A small sensor module must stay put on a plush patch at the root of a gloved thumb against a 7 N pull along the thumb, yet peel off by hand before washing; this part joins the two. Take the root of the module's soft boot, 0.5 mm ahead of the module's front end, as datum: the module's flat underside runs from 25 to 4 mm behind it, and the patch passes about 3.9 mm below that underside at the datum and rises forward at 25° to it. The patch also slopes across: over a width of 8 mm it lies 3.4 mm below at the datum on the palm's side and 5.4 mm on the side of the hand's back. Its front edge runs askew, about 8.5 mm forward of the datum on the palm's side, 6.8 mm in the middle and 4.7 mm on the other side. The boot lies above, its underside 1 mm above the module's underside plane at 1.5 mm forward and 3.4 mm above at 12 mm, and 200 pieces are needed a year.

The patch is already plush, so hook tape grips it directly and peels off without tools. A strip 25 mm long, 8 mm wide and 1.5 mm thick is cut flat and bends into place.

The rear 7 mm lies flat under the module and is bonded there: 7 N over 7 x 8 mm is 0.13 N/mm². The tape then bends 30° down toward the patch and 56° back up, both at 4 mm radius, which brings it to the patch's 25° slope. The second bend runs 15° askew, which also twists the tape by about 12° to suit the patch's slope across. With square bends it would meet the patch only along its edge on the palm's side and stand up to 1.8 mm off at the other edge.

The last 8.7 mm is meant for the plush, but the patch ends askew beneath it, so that only about 56 of its 69 mm² can grip. They carry 7/56 = 0.13 N/mm² in shear, which has to be tested on washed plush. The tape's middle lies about 0.1 mm over the patch, and its edges stand up to 0.6 mm off, because the patch is rounded across; it has to be pressed down over its whole width, and tested like that. The tape ends about 7.5 mm forward of the datum and 1 mm toward the hand's back, where it still passes under the boot with roughly 0.3 mm to spare. Since the tape is flexible, the joint also gives a little when the thumb's root moves.

The part in build123d (millimetres):

```python
"""Hook tongue. Hook tape that is bonded under the thumb module and lies on the thumb patch, under the boot."""

import math
from build123d import *

HOOK_TAPE = 1.5
TONGUE, TONGUE_WIDE, TONGUE_BENDS = (-16, 9), 8, [(-8, 0, 30, 4), (-1.7, -15, -56, 4)]  # hook tape that holds the module to the thumb patch; the skew of its second bend twists it to the patch's slope across


def steps(start, end, step):
    count = max(round((end - start) / step), 2)
    return [start + (end - start) * k / count for k in range(count + 1)]


def bent(bends, x, y=0):
    """Where the point x, y of a flat tape lies once it is bent, and how it is turned there. Each bend rolls it round a cylinder, which stretches nothing."""
    place = Location()
    for middle, skew, angle, radius in bends:
        long, over = radius * math.radians(abs(angle)), math.copysign(radius, angle)
        start = Pos(middle, 0) * Rot(0, 0, skew) * Pos(-long / 2, 0)
        share = min(max((start.inverse() * Pos(x, y)).position.X / long, 0), 1)
        place *= start * Pos(0, 0, -over) * Rot(0, angle * share, 0) * Pos(-long * share, 0, over) * start.inverse()
    return place * Pos(x, y)


def ribbon(bends, span, wide, thick, height=0, step=2):
    """One layer of a bent tape, with its middle at that height, in the frame of its front end."""
    end, sections = bent(bends, span[1]).inverse(), []
    for x in steps(*span, step):
        across = [end * bent(bends, x, y) for y in steps(-wide / 2, wide / 2, wide / 4)]
        lower, upper = ([(place * Pos(0, 0, height + side * thick / 2)).position for place in across] for side in (-1, 1))
        faces = [Edge.make_spline(points, parameters=list(range(len(points)))) for points in (lower, upper[::-1])]
        sections.append(Wire([faces[0], Edge.make_line(lower[-1], upper[-1]), faces[1], Edge.make_line(upper[0], lower[0])]))
    return Solid.make_loft(sections)


with BuildPart() as tongue:
    add(ribbon(TONGUE_BENDS, TONGUE, TONGUE_WIDE, HOOK_TAPE, step=0.7))

result = tongue.part
```
